A small double-acting air cylinder works a toy car's brake. This part is its moving core.

- Axial datum: the inner face of the gland at the cylinder's open end, positive into the cylinder.
- Bore 10 mm, parallel, reamed to +45.
- The lower air port is a 1.15 mm hole in the bore's side, centred at +1.2. It must stay open with the rod fully out, when the part rests on the gland.
- The gland guides and seals a 6 mm rod.
- Two lip seals, 7 × 10 × 2.1 mm, one for each direction.
- An ABS end piece takes the rod in a 6.06 mm socket, 9 mm deep, with its floor at −40.6. It must never come off.
- Stroke 18.6 mm; up to 24 N pushing and 15 N pulling at 3 bar.
- Leak-free; 30,000 a year.

Leaks decide the process. A two-part mould would leave a seam along the rod and across the grooves, just where the seals run. I turn piston and rod in one piece from ABS bar, which also removes a joint. ABS bonds to the end piece with solvent cement, and 24 N on a 6 mm rod is under 1 MPa.

The piston is 9.8 mm in diameter and 8 mm long, with two grooves 2.5 mm wide and 7 mm at the floor, one for each lip seal.

If the piston itself stopped on the gland, it would cover the lower port. A collar, 7.6 mm across and 4 mm long, stops it instead. Air enters round the collar and lifts the piston off the gland. The rod runs down to the socket's floor at −40.6 and has a 0.4 mm chamfer for assembly.

The model, in CadQuery:

```python
"""Piston rod. Piston, stop collar and rod in one.
z = 0 is the pivot on which the cylinder swings; the gland's inner face, the brief's datum, is at z = -54."""

import cadquery as cq
from math import cos, dist, radians, sin

PITCH = 10
LEAD_IN = 0.4
FRAME_ROWS = 5
AXLE_Z = 31
RAIL_Z = AXLE_Z + (FRAME_ROWS - 1) * PITCH
MAST_X = 5
BEAM_Z = RAIL_Z + 8 * PITCH
BEAM_RISE = 5.3
LEVER_ANGLE = 33
LEVER_ARM = 5 * PITCH
BORE = 10
GLAND_SEAT = -54
PISTON_ROD = 6
PISTON_D, PISTON_BOTTOM, PISTON_FLANGE, PISTON_GROOVE, PISTON_COLLAR = 9.8, -50, 1, 2.5, 7.6
PISTON_CUP = (7, BORE, 2.1)
ROD_END_SOCKET = 9
ROD_END_TOP = 26.5  # from the end piece's pin hole up to the mouth of its socket


def toward(point, length, angle):
    return point[0] + length * cos(radians(angle)), point[1] + length * sin(radians(angle))


PIVOT = (MAST_X, RAIL_Z)
ROD_PIN = toward(PIVOT, -LEVER_ARM, LEVER_ANGLE)
BEAM_PIN = (MAST_X, BEAM_Z)
TRUNNION = toward(BEAM_PIN, -5 * PITCH, -BEAM_RISE)
CYLINDER_LENGTH = dist(TRUNNION, ROD_PIN)


def section(*points):
    """Half a section through a round piece, as (radius, z)."""
    return cq.Workplane("XZ").polyline(points).close()


ROD_FOOT = ROD_END_TOP - ROD_END_SOCKET - CYLINDER_LENGTH
PISTON_MIDDLE = PISTON_BOTTOM + 1.5 * PISTON_FLANGE + PISTON_GROOVE
PISTON_TOP = 2 * PISTON_MIDDLE - PISTON_BOTTOM
PISTON_GROOVES = (PISTON_BOTTOM + PISTON_FLANGE, PISTON_MIDDLE + PISTON_FLANGE / 2)

r, collar, piston = PISTON_ROD / 2, PISTON_COLLAR / 2, PISTON_D / 2
piece = section(
    (0, PISTON_TOP),
    (piston, PISTON_TOP),
    (piston, PISTON_BOTTOM + LEAD_IN),
    (piston - LEAD_IN, PISTON_BOTTOM),
    (collar, PISTON_BOTTOM),
    (collar, GLAND_SEAT),
    (r, GLAND_SEAT),
    (r, ROD_FOOT + 1),
    (r - LEAD_IN, ROD_FOOT),
    (0, ROD_FOOT),
).revolve(360, (0, 0, 0), (0, 1, 0))
for z in PISTON_GROOVES:
    groove = section(
        (PISTON_CUP[0] / 2, z),
        (BORE, z),
        (BORE, z + PISTON_GROOVE),
        (PISTON_CUP[0] / 2, z + PISTON_GROOVE),
    ).revolve(360, (0, 0, 0), (0, 1, 0))
    piece = piece.cut(groove)

result = piece
```
